The gear shaft in a robot's wrist is pushed along its axis with about 50 N by its mitre gear, and the outer ring of its last bearing (10 × 22 × 6 mm, sealed) has to be kept from sliding out of its housing. That bearing ends flush with the face of the housing's round spigot, 36.96 mm across, which enters a 37 mm seat in the next casting; the seat's floor is a ledge with a 35 mm hole, and its depth can be cut to suit. A 13 mm collar of the shaft turns through the middle and gear teeth 34 mm across begin 5 mm beyond the bearing, all in grease; 400 wrists are made a year.

Spigot and ledge can clamp a flat ring between them, so no screws or snap ring groove are needed in a spigot whose wall is only 7.5 mm.

The ring is 36.7 mm across, which drops into the 37 mm seat and still rests on the ledge outside its 35 mm hole. The inner hole is 18 mm: it laps the bearing's outer ring by 2 mm and clears the turning collar by 2.5 mm all round.

A thickness of 2 mm leaves 3 mm to the gear teeth. The load hardly matters. The ring carries it from the bearing's edge, 22 mm across, out to the ledge's 35 mm hole, so it bends: across a diameter the moment is 50×(17.5−11)/π = 103 N·mm, and the section there, twice 9.35 mm wide and 2 mm thick, has 18.7×2²/6 = 12.5 mm³. That is 8 MPa on average, where S235 yields at 235 MPa.

So plain S235 sheet is enough, cut by laser. Tumbling takes off the burr, which would otherwise hold the ring off its seat, and zinc plating keeps it from rusting in store.

The part in CadQuery (millimetres):

```python
"""Bearing retainer. Takes the mitre gears' thrust from the outer rings of the pinion's bearings."""

import cadquery as cq

SPIGOT_D, RETAINER = 37, (18, 2)  # the bevel housing's spigot; bore and thickness of the ring that it clamps over the pinion's bearings

retainer = (
    cq.Workplane("XY")
    .circle((SPIGOT_D - 0.3) / 2)
    .circle(RETAINER[0] / 2)
    .extrude(RETAINER[1])
)

result = retainer
```
